A worm gear motor must be fixed inside a wooden post from behind, although its threads are in its front face. Take the shaft's axis and that face as datum. The gearbox is 32 mm wide, 25 deep, with a boss 10 mm across round the shaft. Its four M3 threads lie 9 mm to either side, 8 above and 25 below the shaft. Wood begins 2 mm in front of the face, with recesses for the screw heads. Seen from behind, the room is open 17.5 mm to the left of the shaft and 21.5 to the right. On the wider side, a wooden ledge facing backwards lies 19.5 mm behind the face, from 21.5 to 46 mm out and from 32 below to 16 above the shaft. The crank can load the shaft with 20 N sideways, 58 mm ahead of the face and up to 64 mm off the axis, and so with 1.3 N m, which the worm holds. One per stand, 150 a year.

The fixing has to start in front of the gearbox and end on a ledge behind it, which makes it a Z of sheet: laser cut, with two bends. Aluminium 5052-H32 at 1.5 mm fits the 2 mm in front and takes the 1.5 mm inside radius.

The web stands 18 mm from the shaft, 2 mm clear of the gearbox's side. The ear reaches 44 mm out and takes two tapping screws 28 mm apart. The 20 N can pull 64 + 34 = 98 mm to the side of these screws: 1.96 N m, which puts 1.96/0.028 = 70 N across each.

The sideways 20 N acts 58 + 19.5 = 77.5 mm from the ledge, so the ear sees 1.55 N m. Through its two 3.4 mm holes the 44 mm width leaves (44 - 6.8) x 1.5²/6 = 14 mm³, and the stress is 111 MPa, below the sheet's yield of about 190. An 11 mm hole clears the boss. The outer corners are rounded to 3 mm.

CAD program (build123d, mm):

```python
"""Motor plate. Origin: the motor's axis, on the side away from the gearbox, 1.5 mm ahead of the gearbox's face; x runs to the ledge, y up, z to the back. A Z of sheet whose ear is screwed to the post."""

from build123d import *

POST_T = 32
CRANK_HOLE = 11
EAR_BED = (-24, 12, 434, 482, 6, 5.5)
CLEAR_3 = 3.4
GEAR_BOX_L = 46  # gearbox length
GEAR_END = 14.5  # from the shaft to the gearbox's far end
GEAR_HX = 33  # fixing holes, along the gearbox
GEAR_HY = 18  # fixing holes, across
MOTOR_SCREWS = [(x * GEAR_HY / 2, GEAR_END - GEAR_BOX_L / 2 + y * GEAR_HX / 2) for x in (-1, 1) for y in (-1, 1)]
MOTOR_DEPTH = 6.5  # mounting face behind the post's front
BRACKET_T, BRACKET_R, BRACKET_CORNER = 1.5, 1.5, 3
BRACKET_TOE, BRACKET_WEB, BRACKET_EAR, BRACKET_Y = 16.5, 18, 44, (-30, 14)
EAR_SCREWS = [(34, -22), (34, 6)]
BRACKET_RISE = POST_T - EAR_BED[4] - MOTOR_DEPTH + BRACKET_T

middle, (low, high) = BRACKET_T / 2, BRACKET_Y
with BuildPart() as plate:
    with BuildSketch(Plane.XZ.offset(-low)):
        with BuildLine():
            FilletPolyline((-BRACKET_TOE, middle), (BRACKET_WEB + middle, middle), (BRACKET_WEB + middle, BRACKET_RISE + middle),
                           (BRACKET_EAR, BRACKET_RISE + middle), radius=BRACKET_R + middle)
        trace(line_width=BRACKET_T)
    extrude(amount=low - high)
    ends = plate.edges().filter_by(Axis.Z).group_by(Axis.X)
    fillet(ends[0] + ends[-1], BRACKET_CORNER)
    Hole(CRANK_HOLE / 2)
    with Locations(*MOTOR_SCREWS, *EAR_SCREWS):
        Hole(CLEAR_3 / 2)

result = plate.part
```
